A cable climbs the back of our robot's frame to a motor and needs shielding from people and trolleys brushing past. One guard per robot, 1,500 a year, in a workshop with coolant splashes.

The frame offers a flat vertical pad, 62 mm wide at the top and 66 mm at the bottom, with two M6 threads 40 mm apart on a level line. Use that line and the pad's face as datums. The pad ends 12 mm above the line and 28 mm below it.

The cable is 10 mm thick and rises in the middle, its axis about 2 mm behind the plane of the pad. It enters a hood whose underside is 219 mm above the screw line and which juts 28 mm beyond the pad's plane. The cable needs at least 20 mm of free space in front to bend.

Allow for a 30 N push at the top.

The guard has to start on the pad, step outward over the cable and carry on up to the hood. One strip of 2 mm mild steel with two bends does all that. It is cut by laser, bent, tumbled and powder coated against the coolant.

I bend it out by 28° and back by 28°, with a 70 mm slope between. The upper leg then stands 33.6 mm in front of the pad's plane, about 30 mm clear of the cable. It ends 6 mm below the hood and stands about 5 mm outside it.

The strip is 60 mm wide, just inside the pad's edges. A 30 N push at the top acts 200 mm above the pad's edge. That is 6 N·m on a section of 40 mm³, or 150 N/mm², which S235 takes without staying bent. A hard knock will bend it. Two 6.6 mm holes take the screws.

The two upper corners are cut to a 10 mm radius. They stand 5 mm outside the hood, where square ones could scratch people brushing past, as tumbling only takes off the burr.

The model, in build123d:

```python
"""Cable guard.

The origin lies on the pad's face, in the middle of the guard's lower end, 20 mm below the screw line; x runs up the frame and z outward.
GUARD_FOOT and the second figures in GUARD_SCREWS are heights above the face that the robot is mounted on.
"""

import math
from build123d import *

CLEAR = {3: 3.4, 4: 4.5, 5: 5.5, 6: 6.6, 8: 9, 10: 11, 12: 13.5, 16: 18.5}


def polar(r, angle, about=(0, 0)):
    return about[0] + r * math.cos(math.radians(angle)), about[1] + r * math.sin(math.radians(angle))


GUARD_W = 60
GUARD_T = 2
GUARD_FOOT = 228
GUARD_LEGS = (40, 70, 128)
GUARD_BEND = 28
GUARD_CORNER = 10  # at the free upper end, which people brush past
GUARD_SCREWS = [(-20, 248), (20, 248)]
CUT = Mode.SUBTRACT


def belt(circles, grow=0):
    """The outline that runs anticlockwise round circles (x, y, radius); a negative radius is a hollow."""
    circles = [(x, y, r + grow) for x, y, r in circles]
    with BuildSketch() as outline:
        if len(circles) == 1:
            with Locations(circles[0][:2]):
                Circle(circles[0][2])
        else:
            pairs = list(zip(circles, circles[1:] + circles[:1]))
            ways = [math.degrees(math.atan2(b[1] - a[1], b[0] - a[0]) - math.acos((a[2] - b[2]) / math.dist(a[:2], b[:2]))) for a, b in pairs]
            with BuildLine():
                for k, (a, b) in enumerate(pairs):
                    wrap = (ways[k] - ways[k - 1]) % (360 if a[2] > 0 else -360)
                    ThreePointArc(*(polar(a[2], ways[k] - wrap * share, a) for share in (1, 0.5, 0)))
                    Line(polar(a[2], ways[k], a), polar(b[2], ways[k], b))
            make_face()
    return outline.face()


def disc(r, at=(0, 0)):
    return belt([(*at, r)])


def pad(outline, z0, z1, plane=Plane.XY, draft=0, edge=0, mode=Mode.ADD):
    """Extrudes an outline from z0 to z1 of the plane, narrowing by the draft, with the far edge rounded."""
    way = plane.z_dir * math.copysign(1, z1 - z0)
    face = plane.offset(z0) * outline
    with BuildPart() as feature:
        extrude(face if face.normal_at().dot(way) > 0 else -face, abs(z1 - z0), taper=draft)
        if edge:
            fillet(feature.faces().sort_by(Axis((0, 0, 0), way))[-1].edges(), edge)
    add(feature.part, mode=mode)


def pierce(points, d, z0, z1, plane=Plane.XY):
    extrude([plane.offset(z0) * disc(d / 2, at) for at in points], z1 - z0, dir=plane.z_dir, mode=CUT)


def strip(legs, bends, t, r):
    """The edge of a bent strip that starts along +x, its underside on y = 0: straight legs, and bends (degrees, + is up) between them."""
    with BuildSketch() as edge:
        with BuildLine():
            at, heading, under, over = (0, 0), 0, (0, 0), (0, t)
            Line(under, over)
            for leg, bend in zip(legs, [*bends, 0]):
                for p in (under, over):
                    Line(p, polar(leg, heading, p))
                under, over = polar(leg, heading, under), polar(leg, heading, over)
                if bend:
                    radii = (r + t, r) if bend > 0 else (-r, -r - t)
                    at = polar(radii[0], heading + 90, under)
                    for radius in radii:
                        ThreePointArc(*(polar(radius, heading - 90 + bend * share, at) for share in (0, 0.5, 1)))
                    heading += bend
                    under, over = (polar(radius, heading - 90, at) for radius in radii)
            Line(under, over)
        make_face()
    return edge.face()


GUARD_HOLES = [(z - GUARD_FOOT, y) for y, z in GUARD_SCREWS]

with BuildPart() as guard:
    pad(strip(GUARD_LEGS, (GUARD_BEND, -GUARD_BEND), GUARD_T, GUARD_T), -GUARD_W / 2, GUARD_W / 2, Plane.XZ)
    pierce(GUARD_HOLES, CLEAR[6], 0, GUARD_T)
    fillet(guard.edges().filter_by(Axis.Z).group_by(Axis.X)[-1], GUARD_CORNER)

result = guard.part
```
